A vacuum gauge is pushed into a port on a cold trap and sealed by a rubber ring round its stem. This nut squeezes the ring through a loose washer. Distances are from the mouth of the port's boss.

- Boss: mild steel, 43 mm across, with an M30 × 1.5 inside thread.
- Washer: 28 mm outside, 19.4 mm bore. Its top lies 12 mm inside the mouth once it has seated on its ledge.
- The nut must press the washer fully home before it meets the boss.
- Stem: 19.05 mm, passing through the nut. Until a gauge is fitted, a plug with a 22 mm cap takes its place; the cap's underside is 27.5 mm outside the mouth.
- It is tightened with an ordinary spanner, and backed off and tightened again whenever the gauge is changed.
- It stands in room air at 10 to 40 °C, outside the seal.
- Yearly need: 60.

The nut has to reach a washer 12 mm down and stop there. Its shank is 13 mm long, so 1 mm stays open between hexagon and boss when the washer is home. If the hexagon landed first, the ring would be left loose.

The bore is 19.4 mm, which lets the 19.05 mm stem through with 0.35 mm of play. The M30 × 1.5 thread covers the first 10 mm of the shank. Behind it, a relief 3 mm long and 27.6 mm across gives the threading tool room to run out. The tip is chamfered 1 mm to find the thread.

The head is a 32 mm hexagon, 9 mm high. It fits a common spanner and ends 10 mm outside the boss, well below the plug's cap.

Brass C360 cuts cleanly and does not seize on the steel thread when the gauge is changed. The nut is turned from hexagon bar, so the flats need no milling, and then nickel-plated.

The model, in CadQuery:

```python
"""Gauge nut.

z = 0 is the shank's tip, which lies 12 mm inside the boss's mouth when the washer is home; z rises outward.
BOSS_H (the mouth) and GLAND_Z (the washer's ledge) are heights above the trap's outer skin.
"""

from math import sqrt
import cadquery as cq

BOSS_H = 39
NUT_AF, NUT_H, NUT_GAP, NUT_CHAMFER = 32, 9, 1, 1.5
STEM_BORE = 19.4
THREAD_D = 30
PITCH = 1.5
RELIEF = 3
GLAND_Z = 24
WASHER_T = 3
NUT_Z = GLAND_Z + WASHER_T
NUT_SHANK = BOSS_H + NUT_GAP - NUT_Z


def turned(section):
    """A round piece, from the (r, z) corners of its section."""
    return cq.Workplane("XZ").polyline(section).close().revolve(360, (0, 0, 0), (0, 1, 0))


corner, top = NUT_AF / sqrt(3), NUT_SHANK + NUT_H
top_r = NUT_AF / 2 - 0.5
cone_r = top_r + (corner - top_r) * NUT_H / NUT_CHAMFER  # chamfer cone at the foot of the head

head = (
    cq.Workplane("XY", origin=(0, 0, NUT_SHANK))
    .polygon(6, 2 * corner)
    .extrude(NUT_H)
    .intersect(turned([(0, NUT_SHANK), (cone_r, NUT_SHANK), (top_r, top), (0, top)]))
)

relief_r = THREAD_D / 2 - 0.8 * PITCH
shank = turned([
    (0, 0),
    (THREAD_D / 2 - 1, 0),
    (THREAD_D / 2, 1),
    (THREAD_D / 2, NUT_SHANK - RELIEF),
    (relief_r, NUT_SHANK - RELIEF),  # thread relief
    (relief_r, NUT_SHANK),
    (0, NUT_SHANK),
])

nut = head.union(shank).faces(">Z").workplane(origin=(0, 0, top)).hole(STEM_BORE)

result = nut
```
